When the electronics of our gauge slide onto the measuring cell, the cell's body has to connect to the circuit board by itself. The current is a measuring signal, below 0.4 mA. The joint is parted and remade at each service.

Take heights from the board's face and radii from the cell's axis, which is square to the board. The cell ends in a 17 mm steel socket that comes in along the axis and stops at a height of 1.5 mm. Its last 1.4 mm tapers to 15.4 mm. An aluminium clamp round it fills heights 1.5 to 8 mm, except for a round-ended slot 5 mm wide that reaches out to a radius of 12 mm.

The board is 1.6 mm thick. It offers two plated 0.9 mm holes, 4.4 mm apart, on a line 13 mm from the axis. Conditions are indoor air, 10 to 50 °C outside the case. We need 3,000 a year.

There are only 3.5 mm between the socket and the end of the slot, so a long, soft spring has to be folded. A hairpin does it: the strip rises from the board, turns at 7.7 mm and comes back down to a knee. That gives about 11.5 mm of free strip.

It is phosphor bronze, 0.2 mm thick and 3 mm wide, laser-cut, formed and tinned for soldering. The inner bend radius is 0.5 mm, 2.5 thicknesses.

The socket pushes the knee out by about 0.4 mm. The knee touches about 1 mm beyond the taper, on the full 17 mm. The sloping limb leads the socket in, and the free end flares away so that it can't scrape.

Two cheeks seat the spring on the board. They are 1.3 mm high, to fit under the clamp at 1.5 mm. Each has a 0.7 mm tail that passes through its hole and stands out 1 mm for solder. With two tails the spring can't turn.

The part in OpenSCAD (millimetres):

```openscad
// Earth spring. The cell's axis is z, and the board's face is z = 0.
// Heights above the board are negative z; the solder tails point to +z.

$fn = 96;

SOCKET_D = 17;
LEAF_T = 0.2;
LEAF_W = 3;
LEAF_R = 0.5;
CHEEK_U = 2.2;
CHEEK_H = 1.3;
FOOT_W = 2.4;
LEAF_TAIL = 0.7;
TAIL_L = 2.6;
HAIRPIN = [[2.7, -7.7], [1.2, -7.7], [0, -3.8], [0.7, -2.7]];  // [from the knee, from the board]
EARTH_KNEE = SOCKET_D / 2 - 0.4;
EARTH_V = 13;
EARTH_PATH = [for (p = concat([[HAIRPIN[0][0], 0]], HAIRPIN)) [EARTH_KNEE + p[0], p[1]]];

v = EARTH_PATH[0][0];
end = EARTH_V + FOOT_W / 2;

function heading(a, b) = atan2(b[1] - a[1], b[0] - a[0]);
function normal(a) = [-sin(a), cos(a)];

// One side of a strip: the path with its corners rounded to r, moved d to the left
function side(path, r, d) =
    let (n = len(path) - 1)
    concat(
        [path[0] + d * normal(heading(path[0], path[1]))],
        [for (i = [1 : n - 1])
            let (
                a = heading(path[i - 1], path[i]),
                turn = (heading(path[i], path[i + 1]) - a + 540) % 360 - 180,
                s = sign(turn),
                centre = path[i] + s * r / cos(turn / 2) * normal(a + turn / 2),
                steps = ceil($fn * abs(turn) / 360)
            )
            for (k = [0 : steps]) centre + (d - s * r) * normal(a + turn * k / steps)],
        [path[n] + d * normal(heading(path[n - 1], path[n]))]
    );

// Sheet of thickness LEAF_T, bent along the path
module strip(path) {
    r = LEAF_R + LEAF_T / 2;
    left = side(path, r, LEAF_T / 2);
    right = side(path, r, -LEAF_T / 2);
    polygon(concat(left, [for (i = [len(right) - 1 : -1 : 0]) right[i]]));
}

// Cheeks and their solder tails
module cheeks() {
    intersection() {
        linear_extrude(3 * TAIL_L, center = true)
            strip([[-CHEEK_U, end], [-CHEEK_U, v], [CHEEK_U, v], [CHEEK_U, end]]);
        rotate([90, 0, 90])
            linear_extrude(2 * LEAF_W, center = true)
                union() {
                    translate([EARTH_V - 2 * FOOT_W, -CHEEK_H])
                        square([4 * FOOT_W, CHEEK_H]);
                    translate([EARTH_V - LEAF_TAIL / 2, -CHEEK_H / 2])
                        square([LEAF_TAIL, TAIL_L + CHEEK_H / 2]);
                }
    }
}

module leaf() {
    rotate([90, 0, 90])
        linear_extrude(LEAF_W, center = true)
            strip(EARTH_PATH);
}

union() {
    cheeks();
    leaf();
}
```
